This plate steadies the lamp mast and carries deck, cover and camera post. Datum: midway between the drive wheels, x across, y rearward.

- Below: M5 spacers at (±125, ±183).
- Mast, 110 × 40, passing at (0, 165). Two 3 mm steel bracket feet hold it from below, with 6.6 holes at (±79, 155) and (±79, 175). They bring 185 N sideways and are tightened to 3.5 N·m from below, with the deck already on.
- Above: a flat 1.5 mm deck lies on the whole plate. M4 screws at (±112, −140), (±170, 70), (±123, ±213), (±184, ±151).
- Camera post: M5 screws at (±44, −192) and (±44, −132), leads at (0, −162).
- Antenna necks, 6 across: (±85, 120).

A driver must pass down to screws at (±199, −70), (±173, −168), (±199, 0), (±199, 30), (±199, 75), (±104, 220). The cover's inside is 157 from corner centres (±55, ±85). Sixty a year; keep it light.

Because the deck lies flat on it, nothing may stand above the plate, yet the bracket nuts must turn from below with the deck on. Clinch studs with heavy heads solve this: they cannot turn, and each 1.1 mm head sits in a milled seat, 10 across and 1.5 deep.

The seat leaves 3.5 mm of plate. At 3.5 N·m a stud pulls 3.5 / (0.2 × 0.005) = 3.5 kN, and on π × 7.8 × 3.5 = 86 mm² that is 41 MPa in shear.

The plate is 5 mm aluminium, laser-cut, so M4 and M5 threads are tapped directly in it. The spacers' screws are countersunk for the same flat top. Two windows of 130 × 200 take out 0.69 kg and leave a 30 mm rib between them. The outline lies 152 mm from the corner centres, and 9 mm notches in its edge let the driver down.

CAD program (CadQuery, mm):

```python
"""Top plate."""

import math
import cadquery as cq

SIDES = (-1, 1)
CLEAR = {3: 3.4, 4: 4.5, 5: 5.5, 6: 6.6}  # clearance holes, ISO 273 medium
CORNER_X, CORNER_Y = 55, 85


def four(x, y, about=(0, 0)):
    return [(about[0] + sx * x, about[1] + sy * y) for sx in SIDES for sy in SIDES]


def mirrored(*points):
    return [(side * x, y) for side in SIDES for x, y in points]


def on_corner(radius, angle, end=-1):
    """A point of the right front (end -1) or right rear (end 1) corner, at an angle from the robot's long axis."""
    return CORNER_X + radius * math.sin(math.radians(angle)), end * (CORNER_Y + radius * math.cos(math.radians(angle)))


LEDGE_SCREW_R = 144
FRONT_LEDGE_SCREWS = mirrored((CORNER_X + LEDGE_SCREW_R, -70), on_corner(LEDGE_SCREW_R, 55))
REAR_LEDGE_SCREWS = mirrored(*[(CORNER_X + LEDGE_SCREW_R, y) for y in (0, 30, 75)], on_corner(LEDGE_SCREW_R, 20, 1))
LEDGE_SCREWS = FRONT_LEDGE_SCREWS + REAR_LEDGE_SCREWS
RIM_SCREW_R = 145
RIM_SCREWS = mirrored(*[on_corner(RIM_SCREW_R, angle, end) for angle in (28, 63) for end in SIDES])
PLATE_T, PLATE_R = 5, 152
COLUMN_X, COLUMN_Y = 125, 183
COLUMNS = four(COLUMN_X, COLUMN_Y)
TOP_WINDOWS, TOP_WINDOW_W, TOP_WINDOW_L = mirrored((80, -15)), 130, 200
ACCESS_D = 9
DECK_SCREWS = mirrored((112, -140), (170, 70))
MAST_W = 110
MAST_D = 40
MAST_R = 4
MAST_Y = 165
MAST_PLAY = 0.8
BRACKET_SCREW_X = 24
BRACKET_SCREW_Y = 10
BRACKET_STUD_D = 5
STUD_SEAT_D, STUD_SEAT_DEPTH = 10, 1.5  # flat seats in the top plate take the press's punch and keep the studs' heads under the deck
BRACKET_STUDS = four(MAST_W / 2 + BRACKET_SCREW_X, BRACKET_SCREW_Y, (0, MAST_Y))
TRUNK_HOLE = 25
POST_Y = -162
FOOT_SCREWS = four(44, 30)
ANTENNAS = mirrored((85, 120))
SMA_HOLE = 6.5


def shifted(points, dx=0, dy=0):
    return [(x + dx, y + dy) for x, y in points]


def rounded(width, length, radius, points=((0, 0),)):
    return cq.Workplane("XY").pushPoints(points).rect(width, length).extrude(PLATE_T).edges("|Z").fillet(radius)


def plan(radius):
    return rounded(2 * (CORNER_X + radius), 2 * (CORNER_Y + radius), radius)


def mast_opening():
    return rounded(MAST_W + 2 * MAST_PLAY, MAST_D + 2 * MAST_PLAY, MAST_R, [(0, MAST_Y)])


def driver_notches(body):
    """Let a driver down to the skirts' screws."""
    for x, y in LEDGE_SCREWS:
        outward = math.atan2(y - max(-CORNER_Y, min(y, CORNER_Y)), x - math.copysign(CORNER_X, x))
        center = (x + ACCESS_D * math.cos(outward), y + ACCESS_D * math.sin(outward))
        notch = (
            cq.Workplane("XY")
            .pushPoints([center])
            .slot2D(3 * ACCESS_D, ACCESS_D, math.degrees(outward))
            .extrude(PLATE_T)
        )
        body = body.cut(notch)
    return body


plate = plan(PLATE_R).cut(mast_opening()).cut(rounded(TOP_WINDOW_W, TOP_WINDOW_L, 20, TOP_WINDOWS))
plate = driver_notches(plate)
plate = (
    plate.faces(">Z").workplane(origin=(0, 0, PLATE_T))
    .pushPoints([(0, POST_Y)]).hole(TRUNK_HOLE)
    .pushPoints(ANTENNAS).hole(SMA_HOLE)
    .pushPoints(shifted(FOOT_SCREWS, dy=POST_Y)).hole(5)
    .pushPoints(RIM_SCREWS + DECK_SCREWS).hole(4)
    .pushPoints(COLUMNS).cskHole(CLEAR[5], 2.24 * 5, 90)
    .pushPoints(BRACKET_STUDS).cboreHole(BRACKET_STUD_D, STUD_SEAT_D, STUD_SEAT_DEPTH)
)

result = plate
```
